Cooling water has to reach the very end of a welding electrode. This tube stands inside the electrode and leads it there; the water comes back round the outside.
- Datum: the tube's foot, where it screws into a block with M6 x 0.75, over 8 mm.
- Narrowest bore around it: 8 mm.
- The cap's hollow ends 180 mm above the datum, measured 3 mm off the axis, and a little higher in the middle.
- The outlet must never be shut off, even if the tube touches the cap.
- Flow: 4 l/min.
- Room-temperature water, with the cap hot at each weld. 20 a year.

A tube of 6 mm outside takes the M6 thread directly and leaves a 1 mm ring inside the 8 mm bore. That ring has 22 mm² for the return, against 12.6 mm² in the tube's own 4 mm bore, so the way back is the easier one. At 4 l/min the water leaves the tube at about 5 m/s, straight at the cap.

The top is sawn at 45°. Its middle is 174 mm above the foot and its point 177, which leaves about 3 mm to the hollow's end. If the point ever did touch, the rest of the slanted mouth would stay open.

Copper tube stands the water and the heat and comes in this size. It only needs sawing to length, a small chamfer at the foot and the thread.

The part in build123d (millimetres):

```python
"""Lower water tube."""

from build123d import *

NOSE_LOW = 122
TUBE_WALL = 1
WATER_TUBE = 6
TUBE_THREAD = 8
POST_H = 151
POST_TUBE = (31, 50)
LOWER_HOLDER = 15
CAP_L = 22
LOWER_SHANK = 42
LOWER_TIP = NOSE_LOW + POST_H + LOWER_HOLDER + LOWER_SHANK + CAP_L
LOWER_TUBE_Z = NOSE_LOW + POST_TUBE[1] - TUBE_THREAD - 1
TUBE_SHORT = 15
LOWER_TUBE_L = LOWER_TIP - TUBE_SHORT - LOWER_TUBE_Z


def corners(sketch, *points):
    return [sketch.vertices().sort_by_distance(p)[0] for p in points]


def half_section(*rows):
    """The sketch of a turned piece, from rows of diameter, z and, if the corner has one, its chamfer."""
    with BuildSketch(Plane.XZ) as section:
        Polygon(*[(row[0] / 2, row[1]) for row in rows], align=None)
        for d, z, size in (row for row in rows if len(row) == 3):
            chamfer(corners(section, (d / 2, z)), size)
    return section.sketch


length = LOWER_TUBE_L

bore, end = WATER_TUBE - 2 * TUBE_WALL, length + WATER_TUBE
with BuildPart() as tube:
    revolve(half_section((bore, 0), (WATER_TUBE, 0, 0.4), (WATER_TUBE, end), (bore, end)), Axis.Z)
    split(bisect_by=Plane(origin=(0, 0, length), z_dir=(-1, 0, 1)), keep=Keep.BOTTOM)

result = tube.part
```
